We need the clockwise propeller for a toy quadcopter, 200,000 a year, which lifts 11 g in hover and about 17 g at 40,000 rpm with 0.9 mN m from the motor. Taking the centre of the duct's top face as zero, the 0.8 mm motor shaft ends 2 mm above it, the 6 mm motor can ends 2.5 mm below with a 2.2 mm nose 0.5 mm high on it, the duct's bore is 34.2 mm across at the top, and struts cross the duct 3.9 mm below. It will hit furniture indoors, and a parent has to be able to press on a new one by thumb.

Crashes call for a tough plastic, so it is moulded in nylon, PA6, with three blades and hub in one.

The blades reach 15.6 mm from the axis, leaving about 1.5 mm to the duct. They are widest near 9.5 mm radius, at about 6 mm, and flatten from 21° there to 17° at the tip, where the air meets them faster. They are about 0.6 mm thick. At 40,000 rpm a blade of some 0.043 g pulls with about 7 N, or 3 MPa over its root, which is little for nylon.

The hub is 7 mm across and hollow round a 2.4 mm boss. A 0.82 mm guide leads the shaft in, and only the last 1.6 mm grips, at 0.75 ±0.03 mm. That short grip keeps the push within a thumb's reach, about 30 N by estimate. The bore's closed end stops the hub 0.5 mm above the motor, so nothing rubs.

The model, in FreeCAD:

```python
"""Propeller A."""

import math
import FreeCAD as App
import Part
from FreeCAD import Vector

PLAY = 0.1
LEAD_IN = 0.3
CAN_TOP = -2.5
SHAFT_OUT = 4.5
HUB_D, HUB_TOP, HUB_SHOULDER, HUB_WAIST, HUB_BOTTOM, HUB_FOOT_D = 7, 4.2, 2.4, -0.6, -2, 6.4
HUB_WALL, HUB_BOSS_D, HUB_BOSS_BOTTOM, HUB_BORE, HUB_DIMPLE_D = 0.7, 2.4, -1.5, 0.75, 1.5
HUB_GRIP = 1.6
HUB_GUIDE = 0.82
BLADES, BLADE_T, BLADE_CAMBER = 3, 0.6, 0.06
BLADE_SKIN = [(-1, 0), (-1, 0.8), (-0.8, 1), (-0.3, 1.1), (0.3, 1.1), (0.8, 1), (1, 0.8), (1, 0)]  # place along the chord, share of the thickness
BLADE = [  # radius; leading edge: ahead of the radius, height; trailing edge: behind it, height
    (2.6, 1.7, 1.8, 1.1, -0.1),
    (4.5, 2.5, 1.9, 1.5, -0.2),
    (7, 3.4, 2, 1.7, -0.2),
    (9.5, 3.9, 2, 1.8, -0.2),
    (12.5, 3.1, 1.7, 1.9, -0.1),
    (15.5, 2.1, 1.3, 1.9, 0.1),
]
SHAFT_TOP = CAN_TOP + SHAFT_OUT


def blade_line(row, sense, t):
    """The point of a blade's mean line at t, from -1 (trailing edge) to 1 (leading edge); sense 1 turns anticlockwise."""
    r, ahead, high, behind, low = row
    share = (t + 1) / 2
    return Vector(r, sense * (share * (ahead + behind) - behind), low + share * (high - low) + BLADE_CAMBER * (ahead + behind) * (1 - t * t))


def blade(sense):
    sections = []
    knots = list(range(len(BLADE_SKIN) - 2))
    mults = [4] + [1] * (len(knots) - 2) + [4]
    for row in BLADE:
        half = BLADE_T / 2 * math.hypot(1, (row[2] - row[4]) / (row[1] + row[3]))
        edges = []
        for up in (1, -1):
            skin = [blade_line(row, sense, t) + Vector(0, 0, up * half * full) for t, full in BLADE_SKIN]
            curve = Part.BSplineCurve()
            curve.buildFromPolesMultsKnots(skin[::up], mults, knots, False, 3)
            edges.append(curve.toShape())
        sections.append(Part.Wire(edges))
    return Part.makeLoft(sections, True, False, False, 8)


def hub_room():
    """The hollow under the hub's dome, round the boss that grips the shaft; the bore's floor stops the hub clear of the can."""
    ceiling, inside = HUB_TOP - HUB_WALL - 0.9, HUB_FOOT_D / 2 - HUB_WALL
    points = [(0, HUB_BOTTOM), (inside + 0.2, HUB_BOTTOM), (inside + 0.1, ceiling - 0.4), (inside - 0.4, ceiling), (HUB_BOSS_D / 2 + 0.1, ceiling), (HUB_BOSS_D / 2, HUB_BOSS_BOTTOM),
              (HUB_GUIDE / 2 + LEAD_IN, HUB_BOSS_BOTTOM), (HUB_GUIDE / 2, HUB_BOSS_BOTTOM + LEAD_IN), (HUB_GUIDE / 2, SHAFT_TOP - HUB_GRIP - PLAY),
              (HUB_BORE / 2, SHAFT_TOP - HUB_GRIP), (HUB_BORE / 2, SHAFT_TOP), (0, SHAFT_TOP)]
    profile = Part.makePolygon([Vector(x, 0, z) for x, z in points + points[:1]])
    return Part.Face(profile).revolve(Vector(0, 0, 0), Vector(0, 0, 1), 360)


def propeller_solid(sense):
    dimple = [(HUB_DIMPLE_D / 2, HUB_TOP), (HUB_BORE / 2, HUB_TOP - 0.6), (HUB_BORE / 2 - 0.05, SHAFT_TOP + HUB_WALL), (0, SHAFT_TOP + HUB_WALL)]
    side = [Vector(x, 0, z) for x, z in dimple + [(0, HUB_BOTTOM), (HUB_FOOT_D / 2, HUB_BOTTOM), (HUB_D / 2, HUB_WAIST), (HUB_D / 2, HUB_SHOULDER)]]
    dome = Part.BSplineCurve()
    dome.interpolate(Points=[side[-1], side[0]], InitialTangent=Vector(0, 0, 1), FinalTangent=Vector(-1, 0, 0))
    profile = Part.Wire(Part.makePolygon(side).Edges + [dome.toShape()])
    hub = Part.Face(profile).revolve(Vector(0, 0, 0), Vector(0, 0, 1), 360)
    blades = [blade(sense).rotated(Vector(0, 0, 0), Vector(0, 0, 1), 360 * k / BLADES) for k in range(BLADES)]
    return hub.multiFuse(blades).removeSplitter()


sense = -1

result = propeller_solid(sense).cut(hub_room()).removeSplitter()
Part.show(result)
```
